Requirement: join a landing leg's strut to its skid on a heavy drone, 240 a year.

- Both are carbon tubes of 30 mm outside diameter. Their axes meet at right angles; take that crossing as the datum.
- The skid runs through and stays for good. It has one 4.2 mm locating hole, on top at the datum.
- The strut's end stands 19 mm above the skid's axis. Its bore is 26 mm. It must come off for repair without damage.
- The ground is 30 mm below the skid's axis. A foam sleeve begins 45 mm along the skid on one side. It is 280 mm long, and the skid rests on it.
- In a hard landing 630 N acts vertically, with the strut leaning 18 degrees across the skid.
- Mud and rain are normal.

The two joints need different fits. The skid is bonded, in a 30.25 mm bore that leaves a glue film, and an M4 screw locates it. That screw sits in the floor of the strut's socket, so the strut hides and protects it.

The strut is pinched in a 30.1 mm bore, 33 mm deep. It stands on the socket's floor, so the load along the strut goes straight into solid metal. The pinch keeps the leg on, and keeps the slit socket shut when a landing bends the joint. At the socket's mouth the lean gives 630 x sin 18° x 52 mm = 10 N m, which is little. The sleeve bends the joint far more, along the skid: its middle is 45 + 140 = 185 mm away, which gives 630 x cos 18° x 185 mm = 111 N m, less what the skid itself carries on past the tee. The wall is weakest at the cross cut, where three fifths of the 3 mm ring are left, with a section modulus of 620 mm³. Even the whole 111 N m makes 180 MPa there, and 6061-T6 yields at 240 MPa: it holds, with a third to spare.

One M4 screw draws the ears together across a 3.2 mm slit. A cross cut just above the floor frees the ears; without it they would be held at their foot and barely close.

It is milled from a 6061-T6 block, from along the skid and then along the strut, drilled and tapped from the side for the pinch screw in a third setting, and anodised. The body is 48 mm long and reaches 19 mm below the axis, 11 mm clear of the ground.

The part in build123d (millimetres):

```python
"""Skid tee."""

from collections import namedtuple
from build123d import *

LEAD_IN = 0.5
SLIT_W = 2
LEG_D = 30
TEE_R, TEE_FROM, TEE_TO, TEE_SOCKET_D, TEE_TOP, TEE_EAR_W, TEE_PINCH = 19, -20, 28, 36, 52, 15, (22.5, 42)
CLAMP_SLIT, EAR_FILLET, PINCHED_BORE, SKID_BORE = 3.2, 4.2, LEG_D + 0.1, LEG_D + 0.25
TEE_CROSS_SLIT = (5, 25)  # x and z of the saw cut that frees the ears from the socket's floor
Bore = namedtuple("Bore", "at along d depth kind blind sink", defaults=("drill", False, 0))
PITCH = {3: 0.5, 4: 0.7, 5: 0.8, 6: 1, 8: 1.25}
DOWN = (0, 0, -1)
FORE = (-1, 0, 0)
FAR = (0, 1, 0)
FOOTED = (Align.CENTER, Align.CENTER, Align.MIN)


def facing(at, way):
    """A place whose z points that way."""
    return Plane(at, z_dir=way).location


def outline(points):
    """A sketch through (x, y) corners; a third number rounds that corner."""
    with BuildSketch() as sketch:
        with BuildLine():
            Polyline([p[:2] for p in points], close=True)
        make_face()
        for x, y, radius in (p for p in points if len(p) > 2):
            fillet(sketch.vertices().sort_by_distance((x, y, 0))[0], radius)
    return sketch.sketch


def holes(bores):
    for b in bores:
        with Locations(facing(b.at, b.along)):
            Cylinder(b.d / 2, b.depth, align=FOOTED, mode=Mode.SUBTRACT)
            if b.blind and b.kind != "flat":
                pitch = PITCH[b.d] if b.kind == "tap" else 0
                r, floor = (b.d - pitch) / 2, b.depth + 3 * pitch
                add(turned([(0, 0), (r, 0), (r, floor), (0, floor + 0.6 * r)]), mode=Mode.SUBTRACT)
            if b.sink:
                Cone(b.d / 2 + b.sink, b.d / 2, b.sink, align=FOOTED, mode=Mode.SUBTRACT)


def turned(profile, bores=()):
    """A piece revolved about z from (radius, z) corners."""
    with BuildPart() as piece:
        with BuildSketch(Plane.XZ):
            add(outline(profile))
        revolve(axis=Axis.Z)
        holes(bores)
    return piece.part


TEE_BORES = [Bore((TEE_PINCH[0], -TEE_EAR_W / 2, TEE_PINCH[1]), FAR, 4.5, TEE_EAR_W / 2),
             Bore((TEE_PINCH[0], CLAMP_SLIT / 2, TEE_PINCH[1]), FAR, 4, (TEE_EAR_W - CLAMP_SLIT) / 2, "tap"), Bore((0, 0, TEE_R), DOWN, 4, 5, "tap")]

with BuildPart() as piece:
    with BuildSketch(Plane.YZ.offset(TEE_FROM)):
        Circle(TEE_R)
        Rectangle(2 * TEE_R, TEE_R, align=(Align.CENTER, Align.MIN))
    extrude(amount=TEE_TO - TEE_FROM)
    with BuildSketch(Plane.XY.offset(TEE_R)) as socket:
        Circle(TEE_SOCKET_D / 2)
        Rectangle(TEE_TO, TEE_EAR_W, align=(Align.MIN, Align.CENTER))
        fillet([v for v in socket.vertices() if 10 < v.X < TEE_TO - 1], EAR_FILLET)
    extrude(amount=TEE_TOP - TEE_R)
    with BuildSketch(Plane.YZ.offset(TEE_TO)):
        with Locations((0, TEE_TOP)):
            SlotCenterToCenter(2 * (TEE_TOP - TEE_R - 6), CLAMP_SLIT, rotation=90)
    extrude(amount=-TEE_TO, mode=Mode.SUBTRACT)
    with Locations((TEE_CROSS_SLIT[0], 0, TEE_CROSS_SLIT[1])):
        Box(TEE_TO, 2 * TEE_R, SLIT_W, align=(Align.MIN, Align.CENTER, Align.CENTER), mode=Mode.SUBTRACT)
    holes([Bore((TEE_TO, 0, 0), FORE, SKID_BORE, TEE_TO - TEE_FROM, sink=LEAD_IN), Bore((0, 0, TEE_TOP), DOWN, PINCHED_BORE, TEE_TOP - TEE_R, sink=LEAD_IN), *TEE_BORES])

result = piece.part
```
